- Blade for a two-bladed drone rotor that turns clockwise, seen from above.
- Datum: the blade's pivot, 46 mm from the rotor shaft and parallel to it.
- Pivot: a steel sleeve, 14 mm outside. The blade's root turns between two lined washers, 30 mm across, whose faces are 15.8 mm apart. A disc spring presses one of them onto the root with 740 N, and can give another 0.4 mm.
- Four 14 mm posts surround the shaft; the nearest two stand 27.6 mm inboard of the pivot and 18.4 mm to either side.
- The blade swings 92° to either side for packing.
- The next rotor sweeps an equal circle; at the height of the blades its shaft is as little as 1,622 mm away.
- 1,900 rpm in full-load hover, 3,000 at most. Lift 115 N in hover, 250 N at peak.
- Must not flutter. Sun, damp, pesticide and grit.
- 80,000 a year, at a farm-machine price.

Price and number rule out laid-up carbon, so the blade is moulded in PA6-GF30. That material is less stiff, and the section has to make up for it: the nose is thick, which resists twisting and keeps the mass forward, both against flutter. The hollow in it is there for the moulding, and costs a little of both.

A root about 15 mm thick is too thick to mould solid. I leave the underside of the nose open as far as 580 mm from the pivot; a separate moulded shell is bonded on to close it. The split runs through the eye too, so the same pivot catches both pieces. The walls above and below the hollow are about 4 mm.

The blade reaches 741.5 mm from its pivot. That makes a 1,575 mm disc and leaves 47 mm to the next one. The chord is widest, 100 mm, at 215 mm out, and falls to 22 mm at the tip.

The eye is 48 mm across, which clears the posts by 2 mm, and its bore has 0.3 mm of play on the sleeve.

CAD program (CadQuery, mm):

```python
"""Propeller blade CW."""

import math
import cadquery as cq


def tan(degrees):
    return math.tan(math.radians(degrees))


ROTOR_D = 1575
BLADE_PIVOT = 46
BLADE_ROOT_T = 15.8
SLEEVE_D = 14
BLADE_ROWS = [  # distance from the pivot, chord, pitch angle, thickness, leading edge ahead of the axis, slimness of the tail
    (12, 39, 0, 14.8, 19.5, 0.5), (45, 40, 3, 14.8, 19, 0.8), (90, 68, 10, 14.5, 28, 1.4), (145, 92, 15, 14.2, 36, 2), (215, 100, 13.5, 13.4, 37, 2.4),
    (320, 88, 10.5, 11.8, 32, 2.5), (450, 70, 8.5, 9, 25, 2.5), (580, 54, 7, 6, 18, 2.5), (680, 40, 6, 3.8, 12, 2.2), (ROTOR_D / 2 - BLADE_PIVOT, 22, 5.5, 2, 0, 2)]
BLADE_WALL, BLADE_EYE_R, GATE_FLAT = 4.2, 24, 23.5
EYE_FACE_R, EYE_FACE_T, EYE_BEVEL = 15.5, 6, 1.8  # outside the washers, the eye's faces slope down into the shank
SHANK_END, SHANK_ROUNDNESS = BLADE_ROWS[2][0], 0.3  # the shank leaves the eye nearly oblong
BLADE_RISE = 1.5  # above the eye, so that the blade's pull balances its lift there
BLADE_HOLLOW = [(0.17, 0.85), (0.11, 0.77), (0.08, 0.54), (0.07, 0.43), (0.06, 0.38), (0.07, 0.36)]  # from and to, as shares of the chord
SHELL_PLAN = [(-30, 60), (-30, -30), (30, -30), (90, -21), (145, -24), (215, -24), (320, -17), (450, -8), (580, 4), (580, 60)]


def turned(profile):
    """Revolves a profile of (radius, height)."""
    return cq.Workplane("XZ").polyline(profile).close().revolve(360, (0, 0), (0, 1))


def aerofoil(row, share, face=0):
    """The point (y, z) at a share of the chord, on the upper (1) or lower (-1) face or on the camber line."""
    x, chord, angle, thickness, lead, tail = row
    crest = 1 / (1 + 2 * tail)
    roundness = min(max(x / SHANK_END, SHANK_ROUNDNESS), 1)
    half = (thickness - 0.3) / 2 * (math.sqrt(share / crest) * ((1 - share) / (1 - crest)) ** tail) ** roundness + 0.5 * share if face else 0
    camber = (BLADE_RISE + 0.16 * chord * share * (1 - share)) * min(angle / 10, 1)
    y, z = lead - share * chord, camber + face * half
    c, s = math.cos(math.radians(angle)), math.sin(math.radians(angle))
    return y * c - z * s, y * s + z * c


def whole_blade():
    """Turns anticlockwise, seen from above. Its thick nose is a closed box, stiff in torsion, and puts its mass at a third of the chord,
    so that it does not flutter up to full speed"""
    shares = (1, 0.97, 0.9, 0.77, 0.55, 0.33, 0.16, 0.06, 0.015)
    sections, hollows = [], []
    for row in BLADE_ROWS:
        round_it = [aerofoil(row, s, 1) for s in shares] + [aerofoil(row, 0)] + [aerofoil(row, s, -1) for s in reversed(shares)]
        skin = cq.Workplane("YZ", origin=(row[0], 0, 0)).spline(round_it, parameters=list(range(len(round_it))))
        sections.append(skin.close().val())
    for row, ends in zip(BLADE_ROWS, BLADE_HOLLOW):
        front, back = (aerofoil(row, share) for share in ends)
        middle = cq.Plane(
            origin=(row[0], (front[0] + back[0]) / 2, (front[1] + back[1]) / 2),
            xDir=(0, front[0] - back[0], front[1] - back[1]),
            normal=(1, 0, 0),
        )
        hollows.append(cq.Workplane(middle).ellipse(math.dist(front, back) / 2, row[3] / 2 - BLADE_WALL).val())

    top, bore = BLADE_ROOT_T / 2, SLEEVE_D / 2 + 0.15
    inner, outer, deep = bore + BLADE_WALL, BLADE_EYE_R - BLADE_WALL, top - EYE_FACE_T
    eye = turned([(0, -top), (EYE_FACE_R, -top), (BLADE_EYE_R - 0.3, EYE_BEVEL - top), (BLADE_EYE_R, 0), (BLADE_EYE_R - 0.3, top - EYE_BEVEL), (EYE_FACE_R, top), (0, top)])
    pivot_hole = turned([(0, -top), (bore + 0.1, -top), (bore, 0), (bore + 0.1, top), (0, top)])
    eye_hollow = turned([(inner, 0), (inner + 0.2, -deep), (outer - 0.2, -deep), (outer, 0), (outer - 0.2, deep), (inner + 0.2, deep)])
    gate = (
        cq.Workplane("XZ")
        .workplane(offset=-10)
        .polyline([(-GATE_FLAT, 0), (0.1 - GATE_FLAT, top), (-30, top), (-30, -top), (0.1 - GATE_FLAT, -top)])
        .close()
        .extrude(20)
    )
    return (
        cq.Workplane(obj=cq.Solid.makeLoft(sections))
        .union(eye)
        .cut(cq.Workplane(obj=cq.Solid.makeLoft(hollows, True)))
        .cut(pivot_hole)
        .cut(eye_hollow)
        .cut(gate)
    )


def under_camber():
    """All that lies below the blade's middle surface."""
    def section(row):
        camber = [aerofoil(row, share) for share in (-0.1, 0.5, 1.1)]
        front, back = camber[0], camber[-1]
        return (
            cq.Workplane("YZ", origin=(row[0], 0, 0))
            .spline(camber, parameters=[0, 1, 2])
            .lineTo(-120, back[1])
            .lineTo(-120, -80)
            .lineTo(120, -80)
            .lineTo(120, front[1])
            .close()
        )

    under = cq.Workplane(obj=cq.Solid.makeLoft([section(row).val() for row in BLADE_ROWS]))
    for row, s in ((BLADE_ROWS[0], -1), (BLADE_ROWS[-1], 1)):
        under = under.union(section(row).extrude(70 * s))
    return under


def shell_room(gap):
    start = -30 + gap / tan(2)
    room = cq.Workplane("XY", origin=(0, 0, start)).polyline(SHELL_PLAN).close().extrude(30 - start, taper=2)
    return room.intersect(under_camber())


def make_propeller_blade_ccw():
    """Too thick to mould solid, so the underside of its nose is a shell of its own, bonded on and caught by the same pivot"""
    return whole_blade().cut(shell_room(0.1))


result = cq.Workplane(obj=make_propeller_blade_ccw().mirror("XZ").val().fix())
```
